Two of these parts close the ends of a collector roller and join its stainless tube to its shaft, 100 pieces a year in all. With the tube's end face as datum, the tube is bored 76.00 mm for 12 mm inward, where a 1 mm step follows; the shaft's seat is 12.54 mm in diameter and runs from 12 mm inside the face to 8 mm outside it. The roller turns at up to 3,800 rpm in a chamber at up to 50 °C, takes 0.28 N m from its motor, must conduct from tube to shaft, and is balanced by drilling metal out of these parts.

Press fits at rim and bore carry the torque and conduct without a screw or key that would upset the balance. I turn the disc from 6061 aluminium, which is light and easy to drill for balancing.

The rim is 76.04 mm and the bore 12.50 mm, so each fit has 0.04 mm of interference. When warm, aluminium grows more than the steel tube, and the rim only gets tighter; the bore loses about 0.002 mm of its grip on a steel shaft. Rim and bore are turned in one chucking; any offset between them would make the roller run out.

The rim is 12 mm thick, the depth of the tube's bore, and ends flush with the tube. A hub of 24 mm diameter stands out 8 mm and lengthens the grip on the shaft to 20 mm, which steadies the disc against tilting. Small chamfers at rim and bore start the pressing straight.

CAD program (FreeCAD, mm):

```python
"""Roller disc."""

import FreeCAD as App
import Part
from FreeCAD import Vector

DISC_D = 76
DISC_T = 12
HUB_D = 24
HUB_L = 8
PRESS = 0.04
SEAT_D = 12.5


def half_section(points):
    """A face to revolve about z, from (radius, z) corners."""
    corners = [Vector(r, 0, z) for r, z in points]
    return Part.Face(Part.makePolygon([*corners, corners[0]]))


DISC_SECTION = [
    (SEAT_D / 2 + 0.4, -DISC_T),
    ((DISC_D + PRESS) / 2 - 0.5, -DISC_T),
    ((DISC_D + PRESS) / 2, 0.5 - DISC_T),
    ((DISC_D + PRESS) / 2, 0),
    (HUB_D / 2, 0),
    (HUB_D / 2, HUB_L - 1),
    (HUB_D / 2 - 1, HUB_L),
    (SEAT_D / 2, HUB_L),
]

disc = half_section([*DISC_SECTION, (SEAT_D / 2, 0.4 - DISC_T)]).revolve(
    Vector(0, 0, 0), Vector(0, 0, 1), 360
)

result = disc
Part.show(result)
```
